This folding screwdriver must seat in both PH1 and PH2 recesses (ISO 8764). It occupies the middle of a stack of five tools in a handle.

Datum: the stack's rivet axis; x toward the handle's end, y toward the floor.

- Available thickness: 3.01 mm between washers. Rivet 3.95 mm. Open direction: 4° from x toward y.
- A 1.5 mm leaf spring, rooted at x −21 with its underside at y 4.4, rides on the tang. Its end centre is at (2.0, 6.5) open, and its lower corner at (2.0, 5.4) folded.
- A lock bar fills y 2.3 to 4.3. Its 8° underside passes through (−4.3, 2.67) locked, and the nose withdraws to x −5.8. Closing moment 5 N m.
- Folded, the tool rests on a 3 mm post ending at (−33.5, −2.8).
- A coil spring reaches down to y 1.45 between x −17.6 and the bar.
- Folded reach at most 62 mm.
- Rain and sweat; 150,000 a year.

A cross tip is round by nature, and here only 3 mm of thickness is allowed. I set the four wings on the diagonals of the section. They reach 1.5 / cos 45° = 2.1 mm from the tip's axis, or 4.2 mm across, where wings square to the faces would be held to 3 mm in one direction.

The point is 1.3 mm across and widens at 26.5° a side. The four flutes between the wings run out into the shaft. Fit in both recesses must be gauged.

Flutes on four sides would need several milling set-ups, so the driver is metal injection moulded in 420, hardened to 52 HRC, and its tang ground.

The lower edge is nearly straight. It lands on the post and clears the coil spring. The tang has a 6 mm rim, a flat and shoulder for the open stop, a 42° ramp for folding, and an 8° notch for the lock.

The part in CadQuery (millimetres):

```python
"""Cross driver. The origin is on the rivet's axis, at mid-thickness; x runs along the driver to its tip, y toward its back. Open, this x lies 4 degrees from the handle's x, toward the floor."""

from math import cos, dist, radians, sin, tan
import cadquery as cq

WALL = 1.2
PIVOT = (10.1, 92)
CROWN_R, CROWN_Y, CROWN_GAP = 120, 45.5, 0.02  # the handle's floor is arched; FLOOR, its height over the rivet's axis, follows from the arch
LEAN = 4
CROWN_X = CROWN_R + CROWN_GAP
BORE = 4
FLOOR = CROWN_R - WALL - (CROWN_X - PIVOT[0]) * cos(radians(LEAN)) - (PIVOT[1] - CROWN_Y) * sin(radians(LEAN))
FLOOR_END = -22


def polar(start, length, angle):
    return start[0] + length * cos(radians(angle)), start[1] + length * sin(radians(angle))


def both_sides(half):
    """An outline from its half on one side of the x axis."""
    return half + [(x, -y) for x, y in half[::-1]]


TANG_R, TANG_FLAT, SHOULDER, BACK = 6, 5.5, 2.43, 6.7
COMB_T = 1.5
LEAF_ROOT = -21
LEAF_L = 23
LEAF_Y = FLOOR - COMB_T
ON_RAMP, RAMP, RAMP_FOOT = 2.5, 42, 0.16  # closed, the leaf's tip presses on a ramp and holds the implement in
STUD_X = -33.5
BAR_T, BAR_W, BAR_Y, WEDGE, WEDGE_L = 2, 4.5, 3.3, 8, 2.6  # its nose is a self-locking wedge
BAR_LOW, BAR_HIGH, WEDGE_RISE = BAR_Y - BAR_T / 2, BAR_Y + BAR_T / 2, WEDGE_L * tan(radians(WEDGE))
SLOT_FRONT, STROKE, TAKE_UP = -3.2, 2.6, 1.1  # the wedge is tight TAKE_UP short of the slot's end, and follows play and wear
SLOT_REAR = SLOT_FRONT - STROKE - BAR_W
FLANK = (SLOT_FRONT - TAKE_UP, BAR_LOW + WEDGE_RISE)
NOTCH_END = polar(FLANK, TAKE_UP + 0.3, WEDGE)
NOTCH = [(*NOTCH_END, 0.3), (NOTCH_END[0], BAR_HIGH + 0.2, 0.3), (-7, BAR_HIGH + 0.2), polar(FLANK, -2, WEDGE)]
KEEPER_T = 1
PRONG_ANGLE = 2
REST = (LEAF_ROOT, LEAF_Y - KEEPER_T)
LEAF_TIP = polar(polar((LEAF_ROOT, FLOOR - COMB_T / 2), LEAF_L, ON_RAMP), COMB_T / 2, ON_RAMP - 90)
FOOT, EAR = polar(LEAF_TIP, -RAMP_FOOT, RAMP), SLOT_FRONT + 0.1
RELIEF = [polar(LEAF_TIP, 3, RAMP), FOOT, (EAR, FOOT[1] + (EAR - FOOT[0]) * tan(radians(ON_RAMP)), 0.6), (EAR, BAR_LOW - 0.4, 0.5), (SLOT_REAR - 0.2, BAR_LOW - 0.4, 0.5)]
ON_KEEPER = [*RELIEF, (*polar(REST, SLOT_REAR - 0.2 - REST[0], PRONG_ANGLE), 0.5), REST, (FLOOR_END, LEAF_Y), (STUD_X, LEAF_Y), (STUD_X, 8)]
THICK = 3
SWING = 180
CROSS_EDGE = [(50, 0.7), (12, 0.4, 4)]
OUTLINE = [(7, 7.6, 10), (19, 7.6, 60), (45, 5.1, 10), (50, 4.9), *CROSS_EDGE, (6.3, -1.9, 1)]
NICK = ((33.5, 4.9), (43.4, 4.3), -1)  # from, to, and the face that has it
NICK_DEPTH = 0.7
CROSS_TIP, CROSS_POINT, CROSS_CONE = (50, 2.8), 1.3, 26.5  # ISO 8764: the point and flutes of PH1 at the slope of PH2, so that it seats in both
FLUTE = both_sides([(0.1, 0.26), (3.1, 3.37)]) + [(0, 0)]  # 138 degrees at the bottom, 92 between the wings
FLUTE_ROOT, FLUTE_SLOPE, FLUTE_L, FLUTE_END = 0.5, 5.75, 3.4, (-7, 2.6)
FLUTE_RUN = [(x, FLUTE_ROOT - x * tan(radians(FLUTE_SLOPE))) for x in (1, -FLUTE_L)] + [FLUTE_END]


def plate(corners):
    """A plate of the implement's thickness, each corner rounded by its radius."""
    sketch = cq.Sketch().polygon([c[:2] for c in corners + corners[:1]])
    for x, y, radius in [c for c in corners if len(c) > 2]:
        sketch = sketch.reset().vertices(cq.selectors.NearestToPointSelector((x, y, 0))).fillet(radius)
    return cq.Workplane("XY", origin=(0, 0, -THICK / 2)).placeSketch(sketch.reset()).extrude(THICK)


def turned(part, angle):
    """A part turned about the pivot."""
    return part.rotate((0, 0, 0), (0, 0, 1), angle)


def blank():
    """An implement's outline on the common tang: cam rim, flat and shoulder for the open stop, lock notch, and ramp for the closed one."""
    flat = cq.Workplane("XY").box(TANG_R, 2, THICK).translate((0, TANG_FLAT + 1, 0))
    return (
        cq.Workplane("XY")
        .cylinder(THICK, TANG_R)
        .cut(turned(flat, -LEAN))
        .union(plate([(SHOULDER, 0), (SHOULDER, BACK), *OUTLINE, (TANG_R - 1, -3)]))
        .cut(turned(plate(NOTCH), -LEAN))
        .cut(turned(plate(ON_KEEPER), SWING - LEAN))
        .cut(cq.Workplane("XY").cylinder(THICK, BORE / 2))
    )


def nick():
    """The nail nick: a vee that dips into the face along an arc."""
    a, b, side = NICK
    r = dist(a, b) ** 2 / 8 / NICK_DEPTH + NICK_DEPTH / 2
    dx, dy = b[0] - a[0], b[1] - a[1]
    centre = ((a[0] + b[0]) / 2, (a[1] + b[1]) / 2, side * (THICK / 2 + r - NICK_DEPTH))
    return (
        cq.Workplane(cq.Plane(centre, xDir=(dy, -dx, 0), normal=(dx, dy, 0)))
        .polyline([(0, r), (-1, r - 1), (1, r - 1)])
        .close()
        .revolve(360, (0, 0, 0), (1, 0, 0))
    )


tip = cq.Plane((*CROSS_TIP, 0), xDir=(0, 1, 0), normal=(1, 0, 0))
flute = cq.Solid.makeLoft(
    [cq.Wire.makePolygon([cq.Vector(root + x, y, z) for x, y in FLUTE], close=True) for z, root in FLUTE_RUN],
    True,
)
point = (
    cq.Workplane("XY", origin=(*CROSS_TIP, 0))
    .polyline([(0, CROSS_POINT / 2), (0, 4), (-5, 4), (-5, CROSS_POINT / 2 + 5 * tan(radians(CROSS_CONE)))])
    .close()
    .revolve(360, (0, 0, 0), (1, 0, 0))
)

driver = blank().cut(nick()).cut(point)
for angle in range(0, 360, 90):
    driver = driver.cut(flute.moved(cq.Location(tip) * cq.Location((0, 0, 0), (0, 0, 1), angle)))

result = driver
```
